Squeezing this rear handle of a rivet gun draws a pull rod backward. It turns 35° on a 7.85 mm pin between coated cheeks 20 mm apart. With the handle's back upright and the pivot as datum, a 7.83 mm cross pin lies 6.2 mm behind and 11.9 mm above, through a 15 mm rod that must pass between the handle's sides. A 3.85 mm pin, 0.6 mm behind and 9.6 mm below, carries a spring coil 14.6 mm wide. When shut, the handle must stop against a flat wall 20.5 mm ahead of the pivot, tilted 11° to its back and with 2 mm radii in its corners. Threaded collars of 7.8 mm stand on that wall's middle. A soft grip, its socket 115 mm deep and 18.8 x 13.4 mm at the mouth, starts 106 mm below the pivot. Proof load is 8 kN at the cross pin, against 590 N from the hand at 200 mm. We need 50,000 a year.

The rod, the spring and the collars all need the middle free, so the lever is a channel open to the front: 2 mm C45, 19.5 mm wide outside and 15.5 mm inside. Its web stops below the pivot, and the walls run on as two flat ears for the cross pin, leaving the way behind the rod open.

Just above the grip the handle is about 14 mm deep, with a section modulus near 180 mm³. The proof load bends it there with 590 x 103 = 61 Nm, or 340 MPa. Soft strip would be close to yielding, so the lever is hardened after forming and piercing.

Each wall has a heel that lands on the front wall between 18 and 39 mm below the pivot, measured along that wall. The heels' outer corners are bevelled 1.2 mm to clear the radii there. Barbs cut into the tang's edges hold the grip, and powder coat protects the steel. The pin holes are plugged for coating, as 0.08 mm on their walls would use up the pins' 0.15 to 0.17 mm of play.

The part in CadQuery (millimetres):

```python
"""Lever."""

from math import radians, tan
import cadquery as cq


def slope(angle):
    return tan(radians(angle))


def frame(x=0, z=0, lean=0):
    """A frame in the side view, turned about y."""
    return cq.Location((x, 0, z), (0, 1, 0), lean)


WEB = 23
ARM = 13
LEVER_WEB, SPREAD = 13, 14  # its back, and its angle to the front wall when the gun is locked, SQUEEZE degrees short of shut
SQUEEZE = 3
EAR_R, EAR_LEAN, WEB_END, NOTCH_R = 9, 13.5, -9, 2  # the ears lean so that the cross pin's arc straddles the rod's axis
SHOULDER, THROAT = (-15, 8, 20), (-11, -39, 8)  # corners of its front edge
HEEL, HEEL_BEVEL = (-18, -39), 1.2  # the shut stop, bevelled to clear the radii beside the front wall
BODY_SHEET = 2.5
SHEET, RADIUS, WIDTH = 2, 5, 19.5
KNEE, NECK = frame(LEVER_WEB, -98, 5.5), 8
TANG_WIDTH, TANG_DEPTH, TAPER = 19.5, 14, 0.7
BLEND_R, RUN_IN, SIDE_TAPER = 150, 5, 0.6
TANG_END_R = 4
BARBS, BARB_HEIGHT, BARB_RAMP, BARB_R = (-55, -67, -79), 1, 8, 0.5  # cut into the tang's edges
GRIP_LENGTH = 119
GRIP_FLOOR = 4
PLAY = 0.15
CROSS_HOLE = 8
PIVOT_HOLE = 8
WIRE = 2.4
WIND_R = 11.5
WIND_DROP, SPRING_HOLE, HANG = 17.5, 4, 20  # a pin of its own holds the coil against the lever's web
LEG_LIFT = 0.6
TANG = GRIP_LENGTH - GRIP_FLOOR
CROSS_AT = ARM * slope(EAR_LEAN)
EAR = frame(lean=SPREAD) * frame(CROSS_AT, ARM, EAR_LEAN)
WIND_AT = frame(LEVER_WEB - SHEET - LEG_LIFT - WIND_R - WIRE / 2, -WIND_DROP)
HANGER = WIND_AT * frame(lean=HANG) * frame(z=WIND_R - (WIRE + SPRING_HOLE - PLAY) / 2)
SHUT = frame(lean=SPREAD - SQUEEZE) * frame(BODY_SHEET - WEB + 0.1)  # the coated front wall as the lever meets it
MOUTH = KNEE * frame(z=-NECK, lean=-TAPER)  # the grip's frame: on the web where it enters, x outward, z along the tang's middle


def side(place, x=0, z=0):
    """A point of that frame in the side view."""
    point = (place * frame(x, z)).toTuple()[0]
    return point[0], point[2]


def rounded(*corners, inset=0):
    """A polygon, rounded at the corners that give a radius."""
    points = [cq.Vector(*corner[:2]) for corner in corners]
    face = cq.Face.makeFromWires(cq.Wire.makePolygon(points, close=True))
    for x, y, radius in [corner for corner in corners if len(corner) == 3]:
        at = cq.Vector(x, y)
        nearest = min(face.Vertices(), key=lambda v: (v.Center() - at).Length)
        face = face.fillet2D(radius, [nearest])
    outline = face.outerWire()
    return cq.Sketch().face(outline.offset2D(-inset)[0] if inset else outline)


def tang(z):
    """The tang's free edge and half width at z of the grip."""
    return -TANG_DEPTH - z * slope(TAPER), TANG_WIDTH / 2 + (z - RUN_IN) * slope(SIDE_TAPER)


def tang_edge(start):
    """Corners of a tang: down its barbed free edge from start, and out across its end."""
    barb = [(0, 0), (BARB_HEIGHT, BARB_RAMP), (0, BARB_RAMP + BARB_HEIGHT / 2)]
    corners = [(0, start, 30), *[(cut, z - drop, BARB_R) for z in BARBS for cut, drop in barb], (0, -TANG, TANG_END_R)]
    edge = [(*side(MOUTH, tang(z)[0] + cut, z), radius) for cut, z, radius in corners]
    return [*edge, side(MOUTH, 40, -TANG)]


def half_widths():
    """Corners (y, z) of a channel's side, from the top down."""
    start, end = [(tang(z)[1], side(MOUTH, 0, z)[1]) for z in (RUN_IN, -TANG - 20)]
    return [(WIDTH / 2, 50), (*start, BLEND_R), end]


def channel(inset=0):
    """The room that a channel's outside encloses, overlong; with an inset of one sheet, its inside."""
    knee, end, plan = side(KNEE), side(KNEE, 0, -NECK - TANG - 15), half_widths()
    far = knee[0] - 70
    profile = rounded((far, 45), (knee[0], 45), (*knee, BLEND_R), end, (far, end[1]), inset=inset)
    widths = rounded(*plan, *[(-y, *rest) for y, *rest in reversed(plan)], inset=inset)
    room = (
        cq.Workplane("XZ").placeSketch(profile).extrude(WIDTH, both=True)
        .intersect(cq.Workplane("YZ").placeSketch(widths).extrude(100, both=True))
    )
    bends = room.edges().filter(
        lambda e: abs(e.Center().y) > 1 and all(v.X > far + 10 for v in e.Vertices())
    )
    return bends.fillet(RADIUS - inset)


def lever_outline():
    flat = LEVER_WEB - RADIUS - 0.1
    relief = [(LEVER_WEB + 1, WEB_END), (flat, WEB_END, NOTCH_R), (flat, WEB_END + 2 * NOTCH_R, 5)]
    ear = [(*side(EAR, x, EAR_R), EAR_R - 0.5) for x in (EAR_R, -EAR_R)]
    heel = [(*side(SHUT, 0, z), 3) for z in HEEL]
    return [*relief, *ear, SHOULDER, *heel, THROAT, *tang_edge(NECK + 1)]


lever = channel().cut(channel(SHEET))

# the web ends, and the walls run on as flat ears
ears = cq.Workplane("XY", origin=(0, 0, WEB_END + NOTCH_R))
lever = (
    lever
    .union(ears.box(60, WIDTH, 40, centered=(True, True, False)))
    .cut(ears.box(60, WIDTH - 2 * SHEET, 40, centered=(True, True, False)))
)

lever = lever.intersect(
    cq.Workplane("XZ").placeSketch(rounded(*lever_outline())).extrude(WIDTH, both=True)
)
for place, diameter in [((0, 0), PIVOT_HOLE), (side(EAR), CROSS_HOLE), (side(HANGER), SPRING_HOLE)]:
    lever = lever.cut(
        cq.Workplane("XZ").center(*place).circle(diameter / 2).extrude(WIDTH, both=True)
    )

bevels = (
    cq.Workplane(cq.Plane(SHUT * frame(z=sum(HEEL) / 2)))
    .pushPoints([(0, -WIDTH / 2), (0, WIDTH / 2)])
    .polygon(4, 2 * HEEL_BEVEL)
    .extrude(25, both=True)
)
result = lever.cut(bevels)
```
